- Holds a cat's toy on top of a ball-shaped robot. The cat will pull, bend and bite it.
- Datum: ball centre, z up, y to the back. Skin radius 47.5 mm; the knob stands at y = 21.5.
- The shell has an upright socket there, 4.3 mm across, floor at z = 36.5. The floor is 1.4 mm thick with a 2.4 mm hole, reached from inside.
- The toy's plug points straight down: neck 2.3 mm across and 1 mm long, then a barb of 3 mm; 3 mm long in all. Above it is a 4 mm collar. The owner pushes it in and pulls it out by hand.
- The toy weighs up to 5 g.
- Top no higher than 70 mm above the centre.
- 60,000 a year.

A rigid post would snap or pass each tug to the shell, so the knob is moulded in TPU and bends. A 9 mm ball sits on a 4.5 mm stem that leans back 20 degrees and flares into a 9.5 mm foot shaped to the skin. The flare keeps the bending away from a sharp root.

The toy's socket is 0.15 mm smaller than the plug at neck and barb, so it grips. Its lip closes behind the barb. That undercut is 0.35 mm a side, and soft TPU lets the core pin strip out of it. A flat on the ball, 4 mm across, seats the collar, and the socket stands upright although the stem leans.

Below, a 4.2 mm plug enters the shell. A 2 x 8 mm thread-forming screw from inside bites 6.6 mm into it, so a cat can't reach the fastening. The mould parts on the middle plane.

CAD program (CadQuery, mm):

```python
"""Knob."""

from math import cos, radians, sin, tan
import cadquery as cq

BALL_R = 47.5
SEAM_Z = 40  # the ball's centre and the level seam
DRAFT = 0.75
PIN_DRAFT = 0.55
KNOB_Y, KNOB_LEAN, KNOB_L, KNOB_D, KNOB_STEM, KNOB_FOOT = 21.5, 20, 15.5, 9, 4.5, 9.5
KNOB_PLUG, KNOB_SOCKET_Z = 4.2, 76.5  # the knob is screwed from inside
CASE_SCREW_L = 8
PILOT = 1.6
STALK_BARB, STALK_NECK, STALK_NECK_L, STALK_PLUG_L, STALK_GRIP = 3, 2.3, 1, 3, 0.15
COLLAR_D = 4
CENTRE = cq.Vector(0, 0, SEAM_Z)
KNOB_ROOT = cq.Vector(0, KNOB_Y, SEAM_Z + (BALL_R**2 - KNOB_Y**2) ** 0.5)
LEAN = radians(KNOB_LEAN)
KNOB_BALL = KNOB_ROOT + cq.Vector(0, KNOB_L * sin(LEAN), KNOB_L * cos(LEAN))
KNOB_TOP = KNOB_BALL.z + (KNOB_D**2 - COLLAR_D**2) ** 0.5 / 2


def ball(r, at):
    return cq.Workplane("XY", origin=at.toTuple()).sphere(r)


def post(d, tip, root, draft=DRAFT):
    """A boss or a cored hole, d across at its tip, growing toward its root."""
    tip = cq.Vector(tip)
    way = cq.Vector(root) - tip
    if draft:
        return cq.Solid.makeCone(d / 2, d / 2 + way.Length * tan(radians(draft)), way.Length, tip, way)
    return cq.Solid.makeCylinder(d / 2, way.Length, tip, way)


def cored(d, mouth, end):
    """A hole that a core pin forms, d across at its mouth."""
    return post(d, mouth, end, -PIN_DRAFT)


stem, foot = KNOB_STEM / 2, KNOB_FOOT / 2
knob = (
    cq.Workplane(cq.Plane(KNOB_ROOT.toTuple(), (1, 0, 0), (0, -cos(LEAN), sin(LEAN))))
    .moveTo(0, -2)
    .lineTo(0, KNOB_L)
    .lineTo(stem, KNOB_L)
    .lineTo(stem, 5.5)
    .tangentArcPoint((foot, 0.7), relative=False)
    .lineTo(foot, -2)
    .close()
    .revolve(360, (0, 0, 0), (0, 1, 0))
    .cut(ball(BALL_R, CENTRE))
    .union(ball(KNOB_D / 2, KNOB_BALL))
)
knob = knob.union(
    cq.Workplane(obj=post(KNOB_PLUG, (0, KNOB_Y, KNOB_SOCKET_Z), KNOB_ROOT + cq.Vector(0, 0, 1.5), 0))
)  # plug
knob = knob.cut(
    cq.Workplane(obj=cored(PILOT, (0, KNOB_Y, KNOB_SOCKET_Z), (0, KNOB_Y, KNOB_SOCKET_Z + CASE_SCREW_L)))
)
knob = knob.cut(cq.Workplane("XY", origin=(0, KNOB_BALL.y, KNOB_TOP)).circle(KNOB_D).extrude(2))

# the teaser's socket: its lip closes behind the barb
neck, barb, floor = (STALK_NECK - STALK_GRIP) / 2, (STALK_BARB - STALK_GRIP) / 2, -STALK_PLUG_L - 0.5
socket = (
    cq.Workplane("XZ", origin=(0, KNOB_BALL.y, KNOB_TOP))
    .polyline([
        (0, 0),
        (neck + 0.2, 0),
        (neck, -0.2),
        (neck, -STALK_NECK_L),
        (barb, -STALK_NECK_L - 0.2),
        (barb, floor),
        (0, floor),
    ])
    .close()
    .revolve(360, (0, 0, 0), (0, 1, 0))
)

result = knob.cut(socket)
```
